- Makes the electrical contact between a solar plug's socket and the pin pushed into it.
- Datum: the socket's mouth. The bore is 5.1 mm across and 7.3 mm deep, with a flat floor.
- The pin is 4.0 mm across, with a nose that tapers to 3.2 mm over its last 0.8 mm. Its tip stops 3.7 to 4.5 mm inside the mouth.
- A plastic wall with a 4.3 mm hole lies in front of the mouth.
- Up to 18 A passes for 30 years without service, so there should be several contact points, each with at least 2 N.
- The pin may enter slightly off centre. Matings are few.
- Range: −40 to 85 °C, sealed from water once mated.
- A million are needed each year.

Six separate fingers share the current, so one poor contact matters little. Beryllium copper combines conductivity with the strength for such short springs. The part is stamped from 0.25 mm strip and rolled into a hexagon, open at one corner.

The hexagon's rounded corners measure about 5.14 mm across, so it bears outward in the 5.1 mm bore. The plastic wall keeps it from leaving. Its flats stand 4.15 mm apart and clear the pin.

One finger rises from each flat, 1.4 mm wide and 3.5 mm long, and narrows to a 3.7 mm circle. The pin opens each by 0.15 mm. At 16.6 N/mm that gives 2.5 N and about 600 MPa at the root, well inside the hardened alloy's strength.

The tips flare back to 4.0 mm, so the 3.2 mm nose enters even 0.4 mm off centre. The contact circle lies 0.8 mm inside the mouth, so the pin's full diameter always passes it.

The part in CadQuery (millimetres):

```python
"""Barrel spring. A hexagon, open at one corner, bears in the socket; six fingers with flared tips, drawn free, press on the 4 mm pin.

z = 0 is the floor of the socket's bore, 7.3 inside its mouth; z rises toward the mouth.
"""

from math import cos, radians
import cadquery as cq

PIN_D = 4
BAND_T, BAND_R, BAND_AF, BAND_L = 0.25, 0.5, 4.15, 3
FINGER_W, FINGER_L, FINGER_GRIP, FINGER_TIP = 1.4, 3.5, 3.7, 0.6

flat = BAND_AF / 2
finger = [(flat, BAND_L), (FINGER_GRIP / 2, BAND_L + FINGER_L), (PIN_D / 2, BAND_L + FINGER_L + FINGER_TIP)]

outside = (
    cq.Workplane("XY")
    .polygon(6, 2 * (flat + BAND_T) / cos(radians(30)))
    .extrude(BAND_L)
    .edges("|Z")
    .fillet(BAND_R + BAND_T)
)
inside = (
    cq.Workplane("XY")
    .polygon(6, BAND_AF / cos(radians(30)))
    .extrude(BAND_L)
    .edges("|Z")
    .fillet(BAND_R)
)
opening = (
    cq.Workplane("XY")
    .transformed(offset=((flat - BAND_R) / cos(radians(30)) + 1, 0, 0), rotate=(0, 0, 180))
    .polygon(3, 2)
    .extrude(BAND_L)
)
part = outside.cut(inside).cut(opening)

blade = (
    cq.Workplane("XZ")
    .polyline([(r + BAND_T, z) for r, z in finger] + finger[::-1])
    .close()
    .extrude(FINGER_W / 2, both=True)
)
for turn in range(30, 360, 60):
    part = part.union(blade.rotate((0, 0, 0), (0, 0, 1), turn))

result = part
```
